We need a covered way for the cables and air hoses that cross our film slitter at floor level, from one side plate to the other. The lines form a bundle 21.6 mm thick. They pass through a 32 mm hole in each plate, whose middle is 25 mm above the steel base and 375 mm from the plates' front edges.

The plates' inner faces are 1530 mm apart. The plates are set on the base after your part is in place, and the right one slides in sideways. Behind the part, the web guide's actuator begins 460 mm from the front edges.

Fitters will step on it: allow for 100 kg on one shoe, 100 mm long. It is indoors and dry. We build 40 machines a year, with one in each.

The part has to lead a 21.6 mm bundle between two holes and bear a fitter's foot. Box section of S235 does both as bought: it is sawn to length, welded to the base and painted.

The section is 100 x 50 mm with a 4 mm wall. Its height puts the middle of the opening 25 mm above the base, level with the holes. The opening is 42 mm high, so it clears the 32 mm holes by 5 mm above and below, and the bundle meets no edge there.

A shoe bends the top wall over its 92 mm span: 981 N × 92 / 8 = 11.3 N m. On a strip 100 mm long and 4 mm thick that is about 42 MPa, low for S235.

The length is 1528 mm. That leaves 1 mm at each end, so the side plates can be set and squared without touching the beam.

CAD program (build123d, mm):

```python
"""Base beam.

x = 0 is midway between the side plates, and z = 0 is the top of the steel base.
y = 0 is the beam's middle, which stands 385 mm behind the plates' front edges; y runs to the rear.
"""

import math
from functools import cache
from build123d import *

def about(size, middle=0):
    return middle - size / 2, middle + size / 2


BAY = 765  # middle to the side plates' inner faces
BEAM = (100, 50, 4)
CUT = Mode.SUBTRACT


def face_plane(axis, span):
    return {"x": Plane.YZ.offset(min(span)), "y": Plane.XZ.offset(-max(span)), "z": Plane.XY.offset(min(span))}[axis]


def rounded(corners):
    """A sketch of a polygon; a third number rounds that corner."""
    ends = []
    for k, corner in enumerate(corners):
        here = Vector(*corner[:2])
        back, on = ((Vector(*corners[j % len(corners)][:2]) - here).normalized() for j in (k - 1, k + 1))
        radius, half = (corner[2] if len(corner) > 2 else 0), math.radians(back.get_angle(on)) / 2
        middle = here + (back + on).normalized() * (radius / math.sin(half) - radius) if radius else None
        ends.append((here + back * (radius / math.tan(half)), middle, here + on * (radius / math.tan(half))))
    return outlined(ends)


def outlined(ends):
    with BuildSketch() as flat:
        with BuildLine():
            for k, (first, middle, last) in enumerate(ends):
                if (first - ends[k - 1][2]).length > 1e-6:
                    Line(ends[k - 1][2], first)
                if middle is not None:
                    ThreePointArc(first, middle, last)
        make_face()
    return flat.sketch


def oblong(u, v, radius=0):
    return rounded([(u[0], v[0], radius), (u[1], v[0], radius), (u[1], v[1], radius), (u[0], v[1], radius)])


def prism(axis, sketch, span, mode=Mode.ADD):
    plane = face_plane(axis, span)
    extrude(plane * sketch, amount=abs(span[1] - span[0]), dir=plane.z_dir, mode=mode)


@cache
def make_base_beam():
    wide, high, wall = BEAM
    with BuildPart() as beam:
        prism("x", oblong(about(wide), (0, high), 1.5 * wall), about(2 * BAY - 2))
        prism("x", oblong(about(wide - 2 * wall), (wall, high - wall), wall / 2), about(2 * BAY), CUT)
    return beam.part


result = make_base_beam()
```
